The back of a pool cleaner's hull needs a cover that makes it look like a sea creature, hides the screws along the hull's upper edge, and keeps a foam float in place. Coordinates: u up the hull's axis, w square to it toward the cover, y sideways. The axis leans 45 degrees; u = 0 is where it crosses the axis of the round foot, 17 mm over the floor. The foot's collar, 130 mm across, rises to 30.2 mm over the floor, and the cover must end above it.

The float, 270 x 42 mm, lies on the deck at w = 45.5 from u = 60 to 330. The hull has four nibs, 5 mm long and 3.5 mm high, two each side: at u = 125, w = 17 to 20.5, about 28 mm out, and at u = 305, w = 23 to 26.5, about 23 mm out. Windows 21.4 mm long open above them, from u = 122 and 302. At the neck the hull ends at u = 432.8. A removable band follows, 54.4 mm across, with a 58.4 mm flange at u = 439.7. Inside the band the end of a pipe, 45.8 mm across, stands out of the hull to u = 438.8.

With the band off, the cover must come away by hand. No air may stay trapped. Sun, chlorine; 30,000 a year.

Sun falls on this piece first, so it is UV-stabilised ASA, 2.2 mm thick. Four hooks, 14 mm wide and 1.7 mm thick, reach through the windows. Their slots open toward the foot: the cover goes on 6 mm high, slides down, and the slots run onto the nibs.

A closed ring at the neck, with a bore of 54.8 mm, sits round the band and under its flange. So the band locks the cover, and no screw is needed. With the cover 6 mm high, the ring starts at u = 439 and just clears the end of the pipe.

The dome carries a centre fin, two ridges with shoulder fins and two side fins. The centre fin is grooved from below so that its root does not sink. Two ribs inside stop the float's ends. A 2.5 mm hole near the neck lets air out.

The tool parts along the cover's edge, the outer edges of the side fins and the middle of the ring. One end slide forms the ring's bore, and a slide at each side forms the hook slots.

The part in CadQuery (millimetres):

```python
"""Top cover."""

import math
import cadquery as cq

LEAN = 45
AXIS_Z = 17  # height over the floor where the hull's axis crosses the axis of the foot
COS, SIN = math.cos(math.radians(LEAN)), math.sin(math.radians(LEAN))
BODY = cq.Plane(origin=(0, 0, AXIS_Z), xDir=(-COS, 0, SIN), normal=(SIN, 0, COS))
DRAFT, PIN_DRAFT = (math.tan(math.radians(angle)) for angle in (1.5, 0.7))
SHELL_Z = 30.6  # height over the floor of the lower edge of hull and cover, just over the foot's collar
NECK_U = 433  # where the hull meets the ring of the cover
BARREL = [(-45, 35, 6, 42, -33), (20, 37, 6, 45, -33.5), (70, 39, 6, 45.5, -35), (150, 42, 6, 45.5, -38.5), (220, 42.5, 7, 45.5, -37),
          (290, 41, 8, 45.5, -31.5), (340, 38.5, 7.5, 45, -32.5), (390, 35, 4, 40, -33), (440, 30.5, -0.5, 29.5, -30.5)]
LEDGE = [(-28, 50.5, 36.5, 0, 21), (-8, 51, 30, 0, 21), (24, 49.5, 19, 0, 21), (51, 47, 7.5, 0, 21), (64, 45.5, 1.5, 0, 21), (85, 42.5, -8.5, 5, 20), (105, 39, -19, 8, 17),
         (132, 34.5, -34, 8, 13), (152, 30.5, -45.5, 6, 10), (158, 27.5, -48.5, 4, 9), (163, 20, -51.5, 2, 9)]
LEDGE_H = 5
COVER_WALL = 2.2
DOME = [(-50, 37, 33, 49.5), (-10, 38.3, 31, 59), (20, 38.7, 29.5, 64.3), (60, 39, 29.5, 68.5), (111, 38.9, 31.5, 70), (152, 37.7, 34.5, 70), (210, 36.3, 36, 67.5),
        (267, 35.4, 35, 63.5), (326, 32.5, 35.5, 57.5), (364, 30.5, 34.5, 53), (404, 26.5, 32, 46.5), (446, 21.9, 27.5, 38.8)]
VAULT = 0.97  # the share of an ellipse's width that the dome spans
CHEEK = [(-42, 45, 41, 22, 47.5), (-28, 47, 37, 23.5, 49.5), (-14, 47.6, 33, 26, 50.3), (13, 46.9, 25, 30.5, 49.3), (40, 44.6, 14, 34.3, 45.5), (65, 42.3, 4, 38.2, 38.7), (84, 41.2, 4, 40.2, 30.3), (91, 37.5, 4, 36.5, 28)]
COVER_EDGE = [(64, 7), (73, 14.3), (82, 19.5), (111, 24.3), (152, 27.5), (210, 30.1), (267, 30.9), (326, 31.8), (364, 30.2), (404, 27.3), (445, 21.8)]
SPINE = [(-43, 54, 9), (-20, 60, 6), (2, 64.5, 1), (38, 69.5, 1), (76, 72.5, 1), (130, 73.3, 1), (182, 71.7, 1), (215, 69.5, 1), (244, 67.3, 1.5), (252, 67.7, 2.5), (259, 71, 3.5),
         (268, 79, 4), (275, 81, 4), (296, 77.3, 4), (334, 70.5, 4), (372, 59.7, 3.5), (399, 51, 3), (418, 45, 2), (428, 40.5, 2)]
FIN_CORE_U = (257, 395)  # the centre fin is hollow between these
RIDGE = [(-41, 22.5, 50), (-5, 21, 57), (26, 19.3, 62), (86, 17, 66.3), (140, 17.5, 66.7), (174, 18.4, 65.3), (181, 18.6, 65.8), (191, 19, 69.7), (198, 19.2, 70.3),
         (243, 20, 64.5), (291, 20.7, 58.5), (371, 21, 47.3), (436, 18.5, 37)]
RIB_HALF = 1.3
SIDE_FIN_ROOT, SIDE_FIN_ANGLE, SIDE_FIN_T = ((431, 24, 26.3), (329, 32, 35.3)), 41, (3.6, 2.2)
SIDE_FIN = [(432, -1), (407, 25), (370, 18), (335, 5), (326, -3)]
RING_R, RING_BORE_R, RING_U = 31, 27.4, 439.5
NOSE = ((438, 28.5), (400, 76))  # the cone that blunts the dome: (u, radius)
BLEED_U, BLEED_D = 426.5, 2.5  # lets the air out from under the cover
CATCHES = [(125, 28, 17, 27.8, 37), (305, 23, 23, 32.9, 40)]
HOOK_W, HOOK_T, HOOK_TOE, HOOK_PLAY, NIB_W, NIB_H = 14, 1.7, 6, 0.2, 5, 3.5
HOOK_SHIFT = (HOOK_W - NIB_W) / 2
FLOAT_U = (60, 330)


def curve(rows):
    """The sizes at any station, on smooth curves that pass through the rows and never overshoot them."""
    steps = [b[0] - a[0] for a, b in zip(rows, rows[1:])]
    rates = [[(q - p) / h for p, q in zip(a[1:], b[1:])] for a, b, h in zip(rows, rows[1:], steps)]
    slopes = [rates[0], *([2 * p * q / (p + q) if p * q > 0 else 0 for p, q in zip(a, b)] for a, b in zip(rates, rates[1:])), rates[-1]]

    def at(u):
        k = min(max(sum(r[0] <= u for r in rows) - 1, 0), len(steps) - 1)
        t, h = (u - rows[k][0]) / steps[k], steps[k]
        return [(1 + 2 * t) * (1 - t) ** 2 * a + t * (1 - t) ** 2 * h * p + t * t * (3 - 2 * t) * b + t * t * (t - 1) * h * q
                for a, b, p, q in zip(rows[k][1:], rows[k + 1][1:], slopes[k], slopes[k + 1])]

    return at


barrel_at, ledge_at, dome_at = map(curve, (BARREL, LEDGE, DOME))


def through(section, rows, step, start=0, end=0):
    """A smooth solid lofted through section(u), at even steps from start after the first row to end before the last."""
    first, last, sizes = rows[0][0] + start, rows[-1][0] - end, curve(rows)
    fine = [first + (last - first) * k / 400 for k in range(401)]
    run = [0]
    for a, b in zip(fine, fine[1:]):
        run.append(run[-1] + math.hypot(b - a, 0.4 * max(abs(q - p) for p, q in zip(sizes(a), sizes(b)))))
    least, place = round(run[-1] / step), curve(list(zip(run, fine)))
    for count in range(least, least + 12):
        solid = cq.Solid.makeLoft([section(place(run[-1] * k / count)[0]) for k in range(count + 1)])
        if all(e._geomAdaptor().Degree() <= 3 for e in solid.Edges() if e.geomType() == "BSPLINE"):  # a higher degree ripples at the ends
            break
    return cq.Workplane(obj=solid)


def spline(points):
    """The cubic spline that these points control: a Bezier curve for four points, else uniform spans."""
    p = [cq.Vector(*point) for point in points]
    if len(p) == 4:
        return cq.Edge.makeBezier(p)
    knots = [
        p[0],
        p[1] * (1 / 4) + p[2] * (7 / 12) + p[3] * (1 / 6),
        *((a + b * 4 + c) * (1 / 6) for a, b, c in zip(p[2:-4], p[3:-3], p[4:-2])),
        p[-4] * (1 / 6) + p[-3] * (7 / 12) + p[-2] * (1 / 4),
        p[-1],
    ]
    ends = [(p[1] - p[0]) * 3, (p[-1] - p[-2]) * 3]
    return cq.Edge.makeSpline(knots, tangents=ends, parameters=list(range(len(knots))), scale=False)


def outline(u, *runs):
    """A closed section at u. Each run is a corner or the control points of a spline, in (y, w); straight lines join the runs."""
    edges = []
    for run, following in zip(runs, runs[1:] + runs[:1]):
        if len(run) > 1:
            edges.append(spline([(u, y, w) for y, w in run]))
        edges.append(cq.Edge.makeLine(cq.Vector(u, *run[-1]), cq.Vector(u, *following[0])))
    return cq.Wire.assembleEdges(edges)


def both_sides(run, y=0):
    """A run and its mirror image about y, as one."""
    return [(y + a, w) for a, w in run] + [(y - a, w) for a, w in run[::-1] if a]


def turned(profile):
    """A solid of revolution about the X axis from its outline in (u, radius)."""
    return cq.Workplane("XZ").polyline(profile).close().revolve(360, (0, 0, 0), (1, 0, 0))


def bar(corners, y0, y1):
    """A bar along y, with these corners (u, w)."""
    return cq.Workplane("XZ", origin=(0, y0, 0)).polyline(corners).close().extrude(y0 - y1)


def oblong(u, length, low, high):
    return [(u - length / 2, low), (u + length / 2, low), (u + length / 2, high), (u - length / 2, high)]


def post(*sections):
    """A straight-sided solid through oblongs, each given as its height and its sizes."""
    wires = [cq.Wire.makePolygon([(a, b, w) for a, b in oblong(*sizes)], close=True) for w, *sizes in sections]
    return cq.Workplane(obj=cq.Solid.makeLoft(wires, True))


def below(z):
    """Everything under that height over the floor, in BODY."""
    block = cq.Workplane("XY", origin=(0, 0, z - 150)).box(400, 400, 150, centered=(True, True, False))
    return cq.Workplane(obj=block.val().moved(cq.Location(BODY).inverse))


def dome_height(u, y, wall=0):
    half, shoulder, crown = dome_at(u)
    half, shoulder, crown, spring = half - wall, shoulder - 0.2 * wall, crown - wall, math.sqrt(1 - VAULT ** 2)
    return shoulder + (crown - shoulder) * (math.sqrt(1 - (VAULT * y / half) ** 2) - spring) / (1 - spring)


def dome(wall=0):
    def section(u):
        half, spring = dome_at(u)[0] - wall, math.acos(VAULT)
        across = [half / VAULT * math.cos(spring + (math.pi - 2 * spring) * k / 10) for k in range(11)]
        vault = [cq.Vector(u, y, dome_height(u, y, wall)) for y in across]
        skirt = [vault[-1], *(cq.Vector(u, way * (half + 40 * DRAFT), vault[0].z - 40) for way in (-1, 1)), vault[0]]
        return cq.Wire.assembleEdges([cq.Edge.makeSpline(vault, parameters=list(range(11))), *map(cq.Edge.makeLine, skirt, skirt[1:])])

    return through(section, DOME, 25, start=wall)


def cheeks(wall=0):
    def section(u):
        y0, w0, y1, w1 = curve(CHEEK)(u)
        y0, w0, y1, w1 = y0 - wall, w0 - 0.4 * wall, y1 - 0.9 * wall, w1 - wall
        side = [(y0, w0), (y0 + 0.12 * (y1 - y0), w0 + 0.5 * (w1 - w0)), (y0 + 0.5 * (y1 - y0), w0 + 0.82 * (w1 - w0)), (y1, w1)]
        foot = (y0 + 14 * DRAFT, w0 - 14)
        return outline(u, [foot], side, [(-y, w) for y, w in side[::-1]], [(-foot[0], foot[1])])

    return through(section, CHEEK, 4, start=wall, end=0.3 * wall)


def blade(u, y, crest, flare, depth):
    """Section of a rib on the dome: a round crest, drafted flanks and a flared root."""
    base = min(dome_height(u, y), crest - 1.5)
    high = crest - base
    return outline(u, both_sides([(RIB_HALF + 0.7 + 1.6 * flare, base - depth), (RIB_HALF + 0.3 + 0.03 * high + 0.3 * flare, base - 0.3), (RIB_HALF + 0.15 + 0.02 * high, base + 0.45 * high),
                                  (RIB_HALF, crest - 0.3), (0.6 * RIB_HALF, crest)], y))


def fin_core():
    """A groove under the centre fin, which keeps its root from sinking."""

    def section(u):
        base = dome_height(u, 0)
        top = base + 0.4 * (curve(SPINE)(u)[0] - base) - 1.8
        return outline(u, [(-2.4, base - 4)], [(2.4, base - 4)], [(0.6, top)], [(-0.6, top)])

    return through(section, SPINE, 10, *(abs(u - row[0]) for u, row in zip(FIN_CORE_U, (SPINE[0], SPINE[-1]))))


def side_fin_plane():
    top, low = (cq.Vector(*p) for p in SIDE_FIN_ROOT)
    along, out = (top - low).normalized(), cq.Vector(0, math.cos(math.radians(SIDE_FIN_ANGLE)), math.sin(math.radians(SIDE_FIN_ANGLE)))
    return cq.Plane(origin=low - along * low.x, xDir=along, normal=along.cross(out))


def side_fin():
    plane, (root, tip), high = side_fin_plane(), SIDE_FIN_T, SIDE_FIN[1][1]
    start = (SIDE_FIN[0][0], -5)
    sketch = cq.Sketch().polygon([start, *SIDE_FIN, (SIDE_FIN[-1][0], -5), start])
    for corner, radius in zip(SIDE_FIN[1:4], (10, 150, 14)):
        sketch = sketch.reset().vertices(cq.selectors.NearestToPointSelector((*corner, 0))).fillet(radius)
    sketch = sketch.reset()
    taper = (
        cq.Workplane(cq.Plane(origin=plane.origin, xDir=plane.zDir * -1, normal=plane.xDir))
        .polyline(both_sides([((root + (tip - root) * h / high) / 2, h) for h in (-6, high + 1)]))
        .close()
        .extrude(RING_U)
    )
    return cq.Workplane(plane).placeSketch(sketch).extrude(root, both=True).intersect(taper)


def past_nose(back=0):
    (u0, r0), (u1, r1) = NOSE
    profile = [(u0 - back, 0), (u0 - back, r0), (u1 - back, r1), (u1 - back, 90), (u0 + 20, 90), (u0 + 20, 0)]
    return turned(profile).rotate((0, 0, 0), (1, 0, 0), 180)


def past_neck(low):
    """All beyond the drafted back face of the ring, from w = low up."""
    face = [(NECK_U + (RING_R - w) * PIN_DRAFT, w) for w in (low, 100)]
    return bar([*face, (500, 100), (500, low)], -100, 100)


def cover_outside():
    return (
        dome()
        .union(through(lambda u: blade(u, 0, *curve(SPINE)(u), 4), SPINE, 7))
        .union(through(lambda u: blade(u, *curve(RIDGE)(u), 0, 7), RIDGE, 7).mirror("XZ", union=True))
        .cut(past_nose())
        .union(cheeks())
        .union(side_fin().mirror("XZ", union=True))
        .cut(cq.Workplane("XY", origin=(BLEED_U, 0, 40)).cylinder(20, BLEED_D / 2))
    )


def cover_ring():
    profile = [(NECK_U - 2, RING_BORE_R - 1), (NECK_U - 2, RING_R + 0.3), (RING_U - 1, RING_R - 0.5), (RING_U, RING_R - 1.5), (RING_U, RING_BORE_R - 1)]
    return turned(profile).rotate((0, 0, 0), (1, 0, 0), 90).intersect(past_neck(-50))


def ring_bore():
    profile = [(NECK_U - 1, 0), (NECK_U - 1, RING_BORE_R - 0.05), (RING_U + 1, RING_BORE_R + 0.05), (RING_U + 1, 0)]
    return turned(profile).rotate((0, 0, 0), (1, 0, 0), 90).intersect(past_neck(-50))


def hook_slots(reach=2 * HOOK_T):
    """The slots of the left hooks: open toward the foot, with a lead-in for the nib."""
    side = [(NIB_H / 2 + HOOK_PLAY + flare, u) for u, flare in ((-NIB_W / 2 - 1, 0.9), (-NIB_W / 2 + 1, 0), (NIB_W / 2 + 0.5, 0))]
    return [bar([(u + a, w) for w, a in both_sides(side, catch + NIB_H / 2)], y - 1, y + reach) for u, y, catch, _, _ in CATCHES]


def cover_hollow():
    """All that lies inside the cover and under its edge, less the hooks and the stops of the float."""
    on_ledge = [(u, ledge_at(u)[1] + LEDGE_H + 0.45) for u in range(-24, 60, 10)]
    on_barrel = [(u, curve(COVER_EDGE)(u)[0]) for u in sorted([68, 94, 130, 180] + [u for u, _ in COVER_EDGE])]
    under = (
        cq.Workplane("XZ")
        .spline([*on_ledge, on_barrel[0]])
        .spline(on_barrel)
        .lineTo(490, on_barrel[-1][1])
        .lineTo(490, -80)
        .lineTo(on_ledge[0][0], -80)
        .close()
        .extrude(95, both=True)
        .union(below(SHELL_Z))
    )
    hollow = (
        dome(COVER_WALL)
        .cut(past_nose(3))
        .union(cheeks(COVER_WALL))
        .union(fin_core())
        .union(under)
        .cut(past_neck(0))
    )
    for u, y, catch, _, _ in CATCHES:
        end = catch - HOOK_TOE
        hook = post(*((w, u + HOOK_SHIFT, HOOK_W + 2 * grow, y - grow, y + HOOK_T + grow - lead)
                      for w, grow, lead in ((end, -0.07, 0.7), (end + 2, -0.05, 0), (end + 47, 0.45, 0))))
        hollow = hollow.cut(hook.mirror("XZ", union=True))
    for u in (FLOAT_U[0] - 1, FLOAT_U[1] + 1):
        low = barrel_at(u)[2] + 2.5
        hollow = hollow.cut(post(*((w, u, t, -10 - t, 10 + t) for w, t in ((low, 1.1), (low + 25, 1.7)))))
    return hollow


result = cover_outside().cut(cover_hollow()).union(cover_ring()).cut(ring_bore())
for slot in hook_slots():
    result = result.cut(slot.mirror("XZ", union=True))
```
